- Purpose: holds the free ends of three planet pins in a gear stage, so that they don't stand out as cantilevers.
- Datum: the carrier flange's face, on the gear axis; distances run towards the motor.
- Pins: three hardened 5 mm m6 dowels on a 27 mm circle, ending 13.5 from the datum.
- Spacers: three, 5 mm across on a 29 mm circle, midway between the pins, ending 10.5 from the datum. The piece stops on them.
- Sun gear: 7.3 mm over its teeth; it must pass through the middle when the motor is fitted.
- Room: the motor's face is 14.5 from the datum, and the case is 50 mm in bore.
- Load: 7 N m peak on the carrier, 173 N a pin, midway between flange and piece. Only the pins tie the piece to the flange, so it turns with their ends: the flange takes the whole force, and the piece keeps the ends from tilting.
- Turns at up to 333 rpm in grease.
- 800 a year.

A flat ring does the job, so it is cut by laser from 3 mm S235. That thickness ends flush with the pins and leaves 1 mm to the motor's face.

Laser-cut holes are not good enough for a press fit. The three pin holes are drilled and reamed to 4.98 mm in a jig, which also holds their pitch to that of the flange. They are chamfered 0.3 on the side from which the pins enter.

The outside is 38 mm. That leaves 3 mm of steel beyond each pin and 6 mm to the case all round. The 12 mm bore lets the sun gear through with 2.3 mm to spare on each side, so it doesn't catch on the ring as the motor goes in.

Strength is no issue: keeping a pin's end from tilting takes 173 x 10.5 / 8 = 227 N mm, and on a hole of 5 x 3 mm that is 6 x 227 / (5 x 3²) = 30 MPa at its edges. The pin still bends at the flange, with 3/8 x 173 x 10.5 = 681 N mm or 56 MPa, which hardened steel bears easily. Grease protects the bare steel.

The model, in CadQuery:

```python
"""Carrier ring. z = 0 is its face towards the motor, 13.5 from the brief's datum; z rises towards the carrier's flange."""

from math import cos, radians, sin
import cadquery as cq

PRESS = 0.04
MODULE = 0.5
SUN_TEETH, PLANET_TEETH, PLANETS = 12, 42, 3
PLANET_PCD = MODULE * (SUN_TEETH + PLANET_TEETH)
PLANET_PIN_D = 5
CAGE_T, CAGE_BORE, CARRIER_D, PIN_LEAD_IN = 3, 12, 36, 0.3


def polar(r, angle):
    return (r * cos(radians(angle)), r * sin(radians(angle)))


def circle_of(d, count, start=0):
    return [polar(d / 2, start + 360 * k / count) for k in range(count)]


PLANET_PLACES = circle_of(PLANET_PCD, PLANETS)


cage = (
    cq.Workplane("XY")
    .circle(CARRIER_D / 2 + 1)
    .circle(CAGE_BORE / 2)
    .extrude(CAGE_T)
    .faces(">Z")
    .workplane(origin=(0, 0, CAGE_T))
    .pushPoints(PLANET_PLACES)
    .cskHole(PLANET_PIN_D - PRESS / 2, PLANET_PIN_D + 2 * PIN_LEAD_IN, 90)
)

result = cage
```
